At the shoulder and the elbow of an outdoor robot arm, four M4 cap screws sit in a round recess, 32 mm across and 7 mm deep with a 0.5 mm chamfer at its mouth, in a flat face at least 40 mm across. This part closes the recess against rain and comes off again when the joint is taken apart. Inside, the screw heads stand 4 mm high, and a 3.1 mm cable bundle comes in from the side and bends down into a hole in the centre, so it needs all the depth it can get. No load acts on the cap beyond knocks from branches, and 40 are needed a year.

The cap only has to keep water out and leave the cable room, so it is a light shell sintered in PA12, which shrugs off knocks and needs no mould for 40 a year.

A ring 2 mm deep and 31.8 mm across centres it in the recess with 0.2 mm of play, and tapers at its end to start easily. The cover plate is 34 mm across, so it laps over the chamfered mouth by 0.5 mm all round and still lies on the flat face.

The plate stands 3 mm proud but is hollowed to a 1.5 mm roof. That adds 1.5 mm to the recess and gives the cable 8.5 mm for its bend. The outer edge is rounded to 1.5 mm, so branches slide off.

A bead of silicone seals and holds it. Cut with a knife, the bead frees the cap, and no screw is needed.

The part in CadQuery (millimetres):

```python
"""Ear cap."""

import cadquery as cq

EAR_RECESS = 32

bore = EAR_RECESS
d = EAR_RECESS + 2
high = 3

# Corners (diameter, z), revolved about the z axis
profile = [
    (bore - 3, -2),
    (bore - 0.8, -2),
    (bore - 0.2, -1.5),
    (bore - 0.2, 0),
    (d, 0),
    (d, high),
    (0, high),
    (0, high - 1.5),
    (bore - 3, high - 1.5),
]

result = (
    cq.Workplane("XZ")
    .polyline([(diameter / 2, z) for diameter, z in profile])
    .close()
    .revolve(360, (0, 0), (0, 1))
    .faces(">Z")
    .edges()
    .fillet(1.5)
)
```
